Design the short straight piece that links a vacuum flange to a cone in a conical reducer.

Take the flange's shoulder as datum. The collar's end rests on it, inside a socket 127.4 mm in diameter and 13 mm deep; the flange's bore below the shoulder is 121 mm, and the two bores must run flush. At the other end comes the large end of a cone made of 2 mm sheet, 127 mm outside, narrowing away from the collar at 11.4° to the axis. Its edge is square to the sheet, and the edge's outer corner lies 42 mm from the datum. That joint must be vacuum tight, without a gap or a jump in thickness.

The collar carries 60 Nm of bending and follows the flange as its bolts tilt it, by an estimated 3.5 mrad. It sees ultra-high vacuum inside, air outside and bakes at 450 °C. Yearly need: 200.

A 127 mm outside and a 121 mm bore make this a stock tube, 127 × 3 mm, in 304L for clean vacuum and sound welds. It is cut to length and turned at both ends.

The seated end is square, with a lead-in 1 mm long at 20° so that it enters the socket's 0.4 mm play. About 2.6 mm of wall still rests on the shoulder.

The other end needs more care. A 3 mm wall against 2 mm sheet would melt unevenly, so the last 7 mm is counterbored to about 123 mm, with a 1.5 mm ramp up from the tube's bore. The end face is bevelled to lie flat on the cone's square edge.

Bending from the load is small: 60,000 Nmm over a section modulus of about 24,000 mm³ is 2.5 MPa in the thinned band. The flange's tilt matters more. I estimate up to 230 MPa locally, just over yield, which should settle at the first tightening and needs a test.

The model, in build123d:

```python
"""Large collar. Tube from the socket (z = 0) to the cone, its weld end matched to the cone's edge."""

from math import atan2, cos, radians, sin, tan
from types import SimpleNamespace
from build123d import *

LENGTH = 225  # face to face
LARGE = SimpleNamespace(od=171, thick=22, holes=18, pcd=151.6, recess=141.8, knife=136.3,
                        mouth=123, hub=0, tube=127, wall=3, collar=42)
SMALL = SimpleNamespace(od=114, thick=17.5, holes=8, pcd=92.2, recess=82.5, knife=77.2,
                        mouth=70, hub=1.5, tube=70, wall=2, collar=24)
SEAT_DEPTH = 9  # shoulder that the collar sits on
LEAD_IN, LEAD_ANGLE = 1, 20  # on the collar's end that enters the socket
SHEET = 2  # cone wall
WELD_BAND = 7  # the ring in the bore, where the large collar is counterbored to the cone's wall
BAND_RAMP = 1.5  # from the tube's bore out to that ring
CONE_START = SEAT_DEPTH + LARGE.collar
CONE_LENGTH = LENGTH - CONE_START - SMALL.collar - SEAT_DEPTH
TAPER = atan2((LARGE.tube - SMALL.tube) / 2, CONE_LENGTH)  # half angle


def bore_of(end):
    """The collar's inside diameter; the flange is bored flush with it, so that their weld lies open to the mouth."""
    return end.tube - 2 * end.wall


def cone_edge(end, z):
    """Outer and inner corner of the cone's edge, which is square to the sheet."""
    return [(end.tube / 2, z), (end.tube / 2 - SHEET * cos(TAPER), z - SHEET * sin(TAPER))]


def socket_end(end):
    """(radius, z) from the collar's bore across its seat and up the lead-in."""
    outside = end.tube / 2
    return [(bore_of(end) / 2, 0), (outside - LEAD_IN * tan(radians(LEAD_ANGLE)), 0), (outside, LEAD_IN)]


crown, root = cone_edge(LARGE, LARGE.collar)
band = LARGE.collar - WELD_BAND
with BuildPart() as collar:
    with BuildSketch(Plane.XZ):
        Polygon(*socket_end(LARGE), crown, root, (root[0], band + BAND_RAMP), (bore_of(LARGE) / 2, band),
                align=None)
    revolve(axis=Axis.Z)

result = collar.part
```
